- Foot under one leg of a portal that carries a truck's navigation sensor. The same piece, turned over, must serve the other leg.
- Datum: truck's centre line, and the leg's front face (distances to the rear).
- Leg: box of 3 mm sheet, from 208 to 248 mm off centre and 45 deep; a gusset widens it inward to 174.
- Below: level shelf. M8 screws at 152 and 290 mm off centre, 10 and 34 mm back.
- Free depth on the shelf: from 4 mm in front of the leg to 47.5 mm behind its front face. A panel's edge lies 125 mm off centre.
- Two sensor leads with M12 plugs pass from the leg into the shelf, 228 off centre and 15 back.
- Load: 200 N by hand, up to 590 mm above the shelf, shared by two legs. 300 a year.

The shelf leaves only 51.5 mm of depth, so the foot gets its strength from thickness: 8 mm of S235. It measures 175 x 49.5 mm, which leaves 1 mm at front and back, and starts 10 mm from the panel's edge.

Half the push makes 100 N x 0.59 m = 59 N m. Tipping about the front edge, the screws have levers of 13 and 37 mm, so the rear ones take about 0.7 kN each, little for M8. The short depth is the portal's softest direction, and its aim needs a test.

Four 9 mm holes sit on both sides of the leg, far enough out for a key. A 22 mm hole under the leg lets an M12 plug through. All are plain holes in a flat plate, so it works either way up. It is laser-cut, tumbled and welded to the leg before coating.

The part in CadQuery (millimetres):

```python
"""Portal foot. x = 0 is the truck's centre line, y = -185 the leg's front face, with +y to the rear; z = 0 lies on the shelf."""

import cadquery as cq

FASCIA_HEM_Y = -189
MAST_Y = -70
RAIL_W = 111
MAST_FRONT = MAST_Y - RAIL_W / 2
TIE_T = 12
TIE_FRONT = MAST_FRONT - TIE_T
PORTAL_FOOT_T, PORTAL_FOOT, PORTAL_LEG_X = 8, (135, 310), 228
PORTAL_SCREW_X, PORTAL_SCREW_Y = (152, 290), (-175, -151)
HEAD_LEAD = (87.5, -170)
FOOT_HOLE = 22
CLEAR = {3: 3.4, 4: 4.5, 5: 5.5, 6: 6.6, 8: 9, 10: 11, 12: 13.5}


def make_portal_foot():
    x0, x1 = PORTAL_FOOT
    y0, y1 = FASCIA_HEM_Y + 1, TIE_FRONT - 1
    return (
        cq.Workplane("XY")
        .box(x1 - x0, y1 - y0, PORTAL_FOOT_T, centered=False)
        .translate((x0, y0, 0))
        .edges("|Z")
        .fillet(5)
        .pushPoints([(x, y) for x in PORTAL_SCREW_X for y in PORTAL_SCREW_Y])
        .circle(CLEAR[8] / 2)
        .cutBlind(PORTAL_FOOT_T)
        .pushPoints([(PORTAL_LEG_X, HEAD_LEAD[1])])
        .circle(FOOT_HOLE / 2)
        .cutBlind(PORTAL_FOOT_T)
    )


result = make_portal_foot()
```
